- Carries a skateboard truck's steering parts under the deck; 20,000 a year.
- Datum: centre of the mounting face, x toward the board's end, z toward the road.
- Deck: four 10-32 screws on 54.0 x 41.3 mm. It is flat for 28 mm either side of the centre line.
- Kingpin: tilted 19.5 degrees, its road end toward +x. Its 14 x 4.5 mm head bears at x -23.5, z 12.1, and must clear the deck. A washer bears at x -18.3, z 26.7. The shank is 9.53 mm, with 10 mm knurl crests over the first 15 mm.
- Pivot cup: 18.4 mm outside, soft, with a 118 degree conical end. The stub's ball centre is at x 18.2, z 10.9, and the cup's mouth 3.5 mm beyond. Its axis leans 8 degrees, its road end toward -x.
- Loads: 1.3 kN into the cup toward the deck, and 1.45 kN sideways at both cup and kingpin.
- Wet, sandy paving.

Two slanted seats on one flat foot suit a casting, so this is A356, gravity die cast with 3 degrees of draft and then treated to T6; as cast, it would have only about half the yield strength. The 80 x 56 x 5 mm flange covers the screw pattern and stays on the deck's flat strip.

A 26 mm wide tower carries both seats. Its underside is hollowed for the kingpin's head. The pocket's roof is square to the pin, so the head bears evenly, and the head stays at least 5.5 mm clear of the deck.

Holes that need true position are drilled after casting: 9.6 mm for the kingpin, which the knurl bites into, four of 5.1 mm for the screws, and an 18 mm socket that squeezes the cup by 0.4 mm. The socket is cored first, so the drill removes less. Its point leaves only 1.1 mm above the mounting face; the deck backs that spot.

CAD program (FreeCAD, mm):

```python
"""Baseplate."""

import math
import FreeCAD as App
import Part
from FreeCAD import Vector

HOLES_L, HOLES_W, HOLE_D = 54, 41.3, 5.1
TRUCK_H = 55
AXLE_X = 12
KINGPIN_TILT, PIVOT_SLOPE, RING_Z = 19.5, 45, 42  # steering geometry
ARM_L, ARM_LEAN = 44.5, 8  # from the axle to the pivot, which stands out ahead of it so that the bushings share the weight
KINGPIN_HOLE = 9.6
KINGPIN_GRIP = 15.5
BARREL_H = 13
PRELOAD = 0.5
WASHER_T = 1.5
CUP_H = 3.5
SOCKET_D, SOCKET_DEPTH, DRILL_POINT = 18, 8, 118  # the cup's socket
FLANGE_L, FLANGE_W, FLANGE_T, FLANGE_R, TOWER_W, DRAFT = 80, 56, 5, 5, 26, 3  # baseplate
BOSS_R, SOCKET_BOSS_R, ROOT_R, SADDLE, POCKET_W, POCKET_L = 12, 14, 1.5, (-1, 10), 16, 27
RING_WEB = 4.5

Y_AXIS, Z_AXIS = Vector(0, 1, 0), Vector(0, 0, 1)


def tan(degrees):
    return math.tan(math.radians(degrees))


def corner(place, x, z):
    return place.multVec(Vector(x, 0, z))


def shift(x, z):
    return App.Placement(Vector(x, 0, z), App.Rotation())


ON_AXLE = App.Placement(Vector(AXLE_X, 0, TRUCK_H), App.Rotation(Y_AXIS, -ARM_LEAN))
ON_PIVOT = ON_AXLE * shift(0, -ARM_L)  # the centre of the stub's round tip
PIVOT_X, PIVOT_Z = ON_PIVOT.Base.x, ON_PIVOT.Base.z
RING_X = PIVOT_X - (RING_Z - PIVOT_Z) / tan(PIVOT_SLOPE)
ON_KINGPIN = App.Placement(Vector(RING_X, 0, RING_Z), App.Rotation(Y_AXIS, KINGPIN_TILT))  # the middle of the hanger's ring
BOSS_AT = -(RING_WEB / 2 + BARREL_H - PRELOAD + WASHER_T)  # along the kingpin from there
HEAD_AT = BOSS_AT - KINGPIN_GRIP
SOCKET_TIP = CUP_H - SOCKET_DEPTH - SOCKET_D / 2 / tan(DRILL_POINT / 2)  # from the pivot's centre
PATTERN = [(i * HOLES_L / 2, j * HOLES_W / 2) for i in (-1, 1) for j in (-1, 1)]


def slot(length, width, place):
    """The outline of a slot, centred in the XY plane of the placement."""
    r = width / 2
    x = length / 2 - r
    wire = Part.Wire([
        Part.LineSegment(Vector(-x, r, 0), Vector(x, r, 0)).toShape(),
        Part.Arc(Vector(x, r, 0), Vector(x + r, 0, 0), Vector(x, -r, 0)).toShape(),
        Part.LineSegment(Vector(x, -r, 0), Vector(-x, -r, 0)).toShape(),
        Part.Arc(Vector(-x, -r, 0), Vector(-x - r, 0, 0), Vector(-x, r, 0)).toShape(),
    ])
    wire.Placement = place
    return wire


def head_pocket():
    """The hollow in the baseplate's underside. Its roof is square to the kingpin and bears the head."""
    ahead = (POCKET_L - POCKET_W) / 2
    roof = slot(POCKET_L, POCKET_W, ON_KINGPIN * shift(ahead, HEAD_AT))
    mouth = slot(POCKET_L + 5, POCKET_W + 1.5, shift(RING_X - RING_Z * tan(KINGPIN_TILT) + ahead + 2, 0))
    return Part.makeLoft([roof, mouth], True, False)


def flange_outline(z):
    """The flange's drafted outline at a height."""
    radius = FLANGE_R - z * tan(DRAFT)
    x, y = FLANGE_L / 2 - FLANGE_R, FLANGE_W / 2 - FLANGE_R
    centres = [Vector(x, y, z), Vector(-x, y, z), Vector(-x, -y, z), Vector(x, -y, z)]
    arcs = [Part.makeCircle(radius, c, Z_AXIS, 90 * i, 90 * (i + 1)) for i, c in enumerate(centres)]
    edges = []
    for arc, following in zip(arcs, arcs[1:] + arcs[:1]):
        edges += [arc, Part.makeLine(arc.Vertexes[-1].Point, following.Vertexes[0].Point)]
    return Part.Wire(edges)


def baseplate_casting():
    # nose, pivot boss, saddle and kingpin boss
    side = [
        Vector(-FLANGE_L / 2 + 1, 0, 1),
        Vector(FLANGE_L / 2 - 1, 0, 1),
        corner(ON_PIVOT, SOCKET_BOSS_R, CUP_H),
        corner(ON_PIVOT, -SOCKET_BOSS_R, CUP_H),
        Vector(SADDLE[0], 0, SADDLE[1]),
        corner(ON_KINGPIN, BOSS_R - 1, BOSS_AT),
        corner(ON_KINGPIN, -BOSS_R, BOSS_AT),
    ]
    profile = Part.Face(Part.makePolygon(side + side[:1]))
    tower = profile.translated(Vector(0, -TOWER_W, 0)).extrude(Vector(0, 2 * TOWER_W, 0))
    across = [e for e in tower.Edges if abs(e.CenterOfMass.y) < 1 and e.CenterOfMass.z > FLANGE_T]
    tower = tower.makeFillet(3, across)

    foot, top = TOWER_W / 2, TOWER_W / 2 - RING_Z * tan(DRAFT)
    section = [
        Vector(-FLANGE_L, -foot, 0),
        Vector(-FLANGE_L, foot, 0),
        Vector(-FLANGE_L, top, RING_Z),
        Vector(-FLANGE_L, -top, RING_Z),
    ]
    drafted = Part.Face(Part.makePolygon(section + section[:1])).extrude(Vector(2 * FLANGE_L, 0, 0))
    tower = tower.common(drafted)
    rims = [e for e in tower.Edges if abs(e.CenterOfMass.y) > 1 and e.CenterOfMass.z > 2]
    tower = tower.makeFillet(2, rims)

    flange = Part.makeLoft([flange_outline(0), flange_outline(FLANGE_T)], True, True)
    casting = tower.fuse(flange)
    # the tower's foot on the flange
    root = [
        e
        for e in casting.Edges
        if abs(e.CenterOfMass.x) < FLANGE_L / 2 - 1
        and abs(e.CenterOfMass.y) < TOWER_W / 2
        and abs(e.CenterOfMass.z - FLANGE_T) < 0.1
    ]
    return casting.makeFillet(ROOT_R, root).cut(head_pocket())


def socket(diameter):
    """A cylinder that ends in a drill's point, about the pivot's centre."""
    radius = diameter / 2
    outline = [
        Vector(0, 0, SOCKET_TIP),
        Vector(radius, 0, SOCKET_TIP + radius / tan(DRILL_POINT / 2)),
        Vector(radius, 0, CUP_H),
        Vector(0, 0, CUP_H),
    ]
    return Part.Face(Part.makePolygon(outline + outline[:1])).revolve(Vector(0, 0, 0), Z_AXIS, 360)


cup_socket = socket(SOCKET_D)
cup_socket.Placement = ON_PIVOT

kingpin_hole = Part.makeCylinder(KINGPIN_HOLE / 2, 2 * RING_Z, Vector(0, 0, -2 * RING_Z))
kingpin_hole.Placement = ON_KINGPIN * kingpin_hole.Placement

plate = baseplate_casting().cut(cup_socket).cut(kingpin_hole)
for x, y in PATTERN:
    plate = plate.cut(Part.makeCylinder(HOLE_D / 2, 3 * FLANGE_T, Vector(x, y, -FLANGE_T)))

result = plate
Part.show(result)
```
